- What it does: holds five radio antennas just under the plastic top plate of a buoy and acts as their ground plane.
- Datum: the middle of the top plate, seen from above.
- It hangs on four M4 posts at (±98, ±98) mm, 40 mm below the plate.
- Antennas: 44 mm across, 18 mm high, each on an M12 stem with a nut. Their places are free; keep them well apart.
- The leads of a beacon at (28, -56) and a switch at (-86, 52) pass down through it, each with a 10 mm plug. They must not chafe.
- A 40 mm service port at (-15, 66) must stay usable.
- It goes in and out with the top plate, through a 224 mm square opening with 20 mm corners.
- The antennas weigh 0.2 kg together. 60 a year.

A ground plane has to be a broad conducting sheet, so this is a flat plate of 5052 aluminium, laser-cut and left bare for contact under the antennas.

The opening sets its size: 212 mm square leaves 6 mm on each side, and the 12 mm corners still clear. With only 0.2 kg to carry on four corner posts, 1.5 mm is thick enough.

The five 12.2 mm antenna holes are spread so that no two centres are closer than 62 mm, which leaves at least 18 mm between housings. The satellite and cellular antennas stand 192 mm apart, near opposite corners. Above each antenna about 22 mm of air remains under the top plate.

Two 15 mm holes take rubber grommets. These pass the 10 mm plugs and keep the cut edge off the leads. A 40 mm hole lies straight under the service port.

The part in CadQuery (millimetres):

```python
"""Antenna shelf."""

import cadquery as cq

CLEAR = {2.5: 2.9, 3: 3.4, 4: 4.5, 5: 5.5, 6: 6.6, 8: 8.4, 10: 10.2, 12: 12.2, 16: 16.25, 20: 20.5}
BEACON_AT, PORT_AT, SWITCH_AT = (28, -56), (-15, 66), (-86, 52)
PORT_M = 40
SHELF_POST = 98
SHELF_HALF, SHELF_CORNER, SHELF_T = 106, 12, 1.5
ANTENNAS = {"Satellite": (70, 62), "Position": (0, 0), "Cellular": (-70, -70), "Long range": (-70, -8), "Wireless": (76, -62)}
GROMMET_HOLE = 15


def corners(x, y):
    return [(sx * x, sy * y) for sx, sy in ((1, 1), (-1, 1), (-1, -1), (1, -1))]


shelf = (
    cq.Workplane("XY")
    .box(2 * SHELF_HALF, 2 * SHELF_HALF, SHELF_T, centered=(True, True, False))
    .edges("|Z")
    .fillet(SHELF_CORNER)
    .faces(">Z")
    .workplane(origin=(0, 0, 0))
    .pushPoints(corners(SHELF_POST, SHELF_POST))
    .hole(CLEAR[4])
    .pushPoints(list(ANTENNAS.values()))
    .hole(CLEAR[12])
    .pushPoints([BEACON_AT, SWITCH_AT])
    .hole(GROMMET_HOLE)
    .pushPoints([PORT_AT])
    .hole(PORT_M)
)

result = shelf
```
